- Design the piece that holds the painted skin panels beside a helicopter's mast, where an upper cowl meets the panels below it.
- Datum: x right and y forward of the mast axis, z up from the top of an aluminium deck.
- The seam runs at z 64. The skin is 2.75 mm thick, about 205 mm from the centre line there, curved, and leaning inward above.
- M4 screws come in square to the skin: at z 83, y 50 and 177; at z 45, y 0, 50 and 177; and at z 164, y 177.
- The deck offers one M6 thread at x 110, y 118.
- An M10 screw head, 16 mm across and 10 high, stands at x 110, y 150 and must stay within reach of a key.
- Loads are panel weight, airflow and vibration. The panels come off often.
- Three a year.

Six screws meet a doubly curved skin, each at its own angle. Printing PA12 gives that surface directly, with no tool for three pieces a year.

An 8 mm wall lies against the inside of the skin from z 22 to 96, and spans y -18 to 195 so that every screw has material round it. A 24 mm wide tongue runs up to z 178 for the high screw. Bare nylon threads would wear as the panels come and go, so each hole is 5.6 mm for a heat-set M4 insert.

A 6 mm shelf joins the wall to a foot 28 mm square and 25 mm high. One long M6 screw clamps shelf and foot to the deck. The skin itself, lying along the whole wall, keeps the bracket from turning about that screw.

The shelf passes over the M10 head with 14 mm to spare, and a 22 mm hole above it lets the key in.

The model, in build123d:

```python
"""Right front bracket, drawn where it sits in the aircraft: x and y are the brief's, but z counts from the ground, and the deck's top lies at z = 1271."""

import functools
import math
from build123d import *

X = Vector(1, 0, 0)
Z = Vector(0, 0, 1)
UP, DOWN = (Align.CENTER, Align.CENTER, Align.MIN), (Align.CENTER, Align.CENTER, Align.MAX)
CLEAR = {3: 3.4, 4: 4.5, 5: 5.5, 6: 6.6, 8: 9, 10: 11}
INSERTS = {4: (5.6, 7), 5: (6.4, 9.5)}  # heat-set: hole and length
SKIN = 2.75
CREASE = 20
DRAFT, DRAFT_AT = 1.2, 195  # back, sill and belly fall away from the centre line, and are true to the side view so far out
BELLY_Z = 342
DECK_Z = 675
COWL_SEAM = 1335
COWL_TOP = 1545
PAN_END = -450
PAN_LEAN = 1.65
BULKHEAD_Y = 400
BODY_STATIONS, HOOD_STATIONS = range(-1100, 1701, 280), range(300, 1701, 280)
BODY_WIDTHS = {  # height: half width at each station
    300: (140, 232, 297, 326, 334, 334, 330, 320, 272, 120, -50),
    550: (125, 208, 275, 321, 343, 348, 350, 350, 322, 185, -50),
    800: (92, 176, 246, 299, 328, 336, 337, 334, 300, 175, -50),
    1050: (62, 141, 200, 247, 277, 282, 268, 240, 195, 110, -50),
    1300: (45, 110, 160, 194, 218, 206, 165, 120, 90, 40, -50),
    1550: (40, 88, 122, 152, 168, 132, 70, 35, 15, -10, -50)}
PAN_WIDTHS = {300: (124, 209, 275.5, 317, 334, 338, 338, 334, 304, 170, -50), 550: (132, 217, 283.5, 325, 342, 346, 346, 342, 312, 178, -50)}
HOOD_WIDTHS = {600: (306, 318, 322, 298, 160, -75), 840: (286, 288, 262, 198, 84, -70),
               1080: (248, 230, 176, 98, 15, -80), 1320: (192, 150, 80, 10, -40, -90)}
SILL = [(950, DECK_Z, 120), (BULKHEAD_Y, 890, 16)]  # side views: y, z and the corner's radius
NOSE_LINE = [(1080, BELLY_Z, 700), (1500, 480, 200), (1565, DECK_Z, 30), *SILL, (BULKHEAD_Y, 1285, 40), (325, 1345, 80)]
BODY_SIDE = [(-1080, BELLY_Z, 30), *NOSE_LINE, (255, COWL_TOP, 45), (-425, COWL_TOP, 30), (-570, 1205, 260), (-1080, 1143, 30)]
PAN_SIDE = [(PAN_END + 1.5, BELLY_Z, 28), (120, BELLY_Z, 30), (126, 540, 30), (PAN_END + 1.5 - (540 - BELLY_Z) * math.tan(math.radians(PAN_LEAN)), 540, 30)]
HOOD_SIDE = [(330, 620, 30), (1535, 620, 30), (1450, 780, 150), (1030, 1075, 1500), (330, 1305, 30)]
COWL_SCREWS = {"front": (177, 50, 0), "rear": (-257,)}  # stations of the screws above and below the cowl's seam
SEAM_SCREW, COWL_HIGH_SCREW = 19, 1435  # their distance from it, and the height of one more over the foremost
DECK_T = 16
UPPER_DECK_Z = 1255
POSTS = [(x, y) for x in (-110, 110) for y in (150, -290)]


def rounded(corners, inset=0):
    """A flat outline through corners (u, v) or (u, v, radius), drawn in by inset."""
    with BuildSketch(mode=Mode.PRIVATE) as outline:
        Polygon(*[c[:2] for c in corners], align=None)
        for u, v, *radius in corners:
            if radius and radius[0]:
                fillet(outline.vertices().sort_by_distance((u, v, 0))[0], radius[0])
        if inset:
            offset(amount=-inset, kind=Kind.INTERSECTION)
    face = outline.sketch.face()
    return face if face.normal_at().Z > 0 else -face


def across(face, x0=-500, x1=500):
    """A side view (y, z), drawn out from x0 to x1."""
    return Solid.extrude(Plane.YZ.offset(x0) * face, (x1 - x0, 0, 0))


def zone(x=(-500, 500), y=(-3400, 1800), z=(200, 1700)):
    return Solid.make_box(x[1] - x[0], y[1] - y[0], z[1] - z[0], Plane((x[0], y[0], z[0])))


def place(origin, z, x=None):
    return Plane(origin, x_dir=x, z_dir=z).location


def drill(mouths, way, d, depth, lead_in=0):
    with Locations(*[place(mouth, way) for mouth in mouths]):
        Cylinder(d / 2, depth, align=UP, mode=Mode.SUBTRACT)
        if lead_in:
            Cone(d / 2 + lead_in, d / 2, lead_in, align=UP, mode=Mode.SUBTRACT)


def block(x, y, z, radius=0, mode=Mode.ADD):
    """A block between limits, its upright edges rounded."""
    add(Solid.extrude(Pos(0, 0, z[0]) * rounded([(x[0], y[0], radius), (x[1], y[0], radius), (x[1], y[1], radius), (x[0], y[1], radius)]), Z * (z[1] - z[0])), mode=mode)


@functools.cache
def flank(name, inset):
    """All that lies inside the right flank, lofted through its water lines."""
    stations, table = {"body": (BODY_STATIONS, BODY_WIDTHS), "pan": (BODY_STATIONS, PAN_WIDTHS), "hood": (HOOD_STATIONS, HOOD_WIDTHS)}[name]
    levels, rows = list(table), list(table.values())

    def slope(values, places, k):
        a, b = max(k - 1, 0), min(k + 1, len(values) - 1)
        return (values[b] - values[a]) / (places[b] - places[a])

    sections = []
    for j, z in enumerate(levels):
        lean = [math.hypot(1, slope(rows[j], stations, i), slope([r[i] for r in rows], levels, j)) for i in range(len(stations))]
        line = [Vector(w - inset * k, y, z) for w, k, y in zip(rows[j], lean, stations)]
        back = [line[-1], Vector(-450, stations[-1], z), Vector(-450, stations[0], z), line[0]]
        sections.append(Wire([Edge.make_spline(line, parameters=list(range(len(line)))), *(Edge.make_line(a, b) for a, b in zip(back, back[1:]))]))
    return Solid.make_loft(sections)


@functools.cache
def hull(name, inset=0):
    """The body, belly pan or hood as one solid: its side view between the two flanks, with rounded creases."""
    if name == "body":
        return both_halves(creased(drafted(rounded(BODY_SIDE, inset)), name, inset))
    return creased(across(rounded(PAN_SIDE if name == "pan" else HOOD_SIDE, inset), -440, 440), name, inset)


def creased(side, name, inset):
    solid = ((side & flank(name, inset)) & flank(name, inset).mirror(Plane.YZ)).solid()
    return solid.fillet(CREASE - inset, solid.faces().filter_by(GeomType.BSPLINE).edges())


def drafted(side, reach=380):
    """A side view drawn out across the body, shrinking toward the right."""
    start = Face(side.outer_wire().offset_2d((DRAFT_AT + reach) * math.tan(math.radians(DRAFT)), Kind.INTERSECTION))
    return Solid.extrude_taper(Plane.YZ.offset(-reach) * (start if start.normal_at().Z > 0 else -start), X * 2 * reach, DRAFT)


def both_halves(solid):
    right = solid & zone(x=(0, 500))
    return (right + right.mirror(Plane.YZ)).solid()


@functools.cache
def on_skin(x, y, z):
    """Where the body's surface lies, looking outward along the one coordinate given as "+" or "-": z of the result is its normal."""
    way = Vector(*({"+": 1, "-": -1}.get(v, 0) for v in (x, y, z)))
    point, normal = max(hull("body").find_intersection_points(Axis([0 if isinstance(v, str) else v for v in (x, y, z)], way)), key=lambda hit: hit[0].dot(way))
    return place(point, normal if normal.dot(way) > 0 else -normal)


def seam_spots(bracket, above):
    stations = [y for y in COWL_SCREWS[bracket] if y or not above]
    high = [on_skin("+", stations[0], COWL_HIGH_SCREW)] if above and bracket == "front" else []
    return [on_skin("+", y, COWL_SEAM + (SEAM_SCREW if above else -SEAM_SCREW)) for y in stations] + high


def pierce(spots, d, depth=8, above=1):
    with Locations(*[spot * Pos(0, 0, above) for spot in spots]):
        Cylinder(d / 2, depth + above, align=DOWN, mode=Mode.SUBTRACT)


def lining(region, depth, name="body"):
    """A printed piece that lies against the inside of the skin."""
    return (hull(name, SKIN) & region) - hull(name, SKIN + depth)


@functools.cache
def cowl_bracket(which):
    stations, post = COWL_SCREWS[which], POSTS[2 + (which == "rear")]
    span, deck = (min(*stations, post[1]) - 18, max(*stations, post[1]) + 18), UPPER_DECK_Z + DECK_T
    with BuildPart() as bracket:
        add(lining(zone((100, 300), span, (deck + 22, COWL_SEAM + 32)), 8))
        if which == "front":
            add(lining(zone((100, 300), (stations[0] - 12, stations[0] + 12), (COWL_SEAM, COWL_HIGH_SCREW + 14)), 8))
        add(hull("body", SKIN + 4) & zone((post[0] - 14, 300), span, (deck + 24, deck + 30)))
        block((post[0] - 14, post[0] + 14), (post[1] + (-46 if which == "front" else 18), post[1] + (-18 if which == "front" else 46)), (deck, deck + 25), 4)
        drill([(*post, deck + 31)], -Z, 22, 8)
        drill([(*bracket_foot(which), deck + 31)], -Z, CLEAR[6], 32)
        pierce(seam_spots(which, True) + seam_spots(which, False), INSERTS[4][0], 12)
    return bracket.part


def bracket_foot(which):
    x, y = POSTS[2 + (which == "rear")]
    return x, y + (-32 if which == "front" else 32)


result = cowl_bracket('front')
```
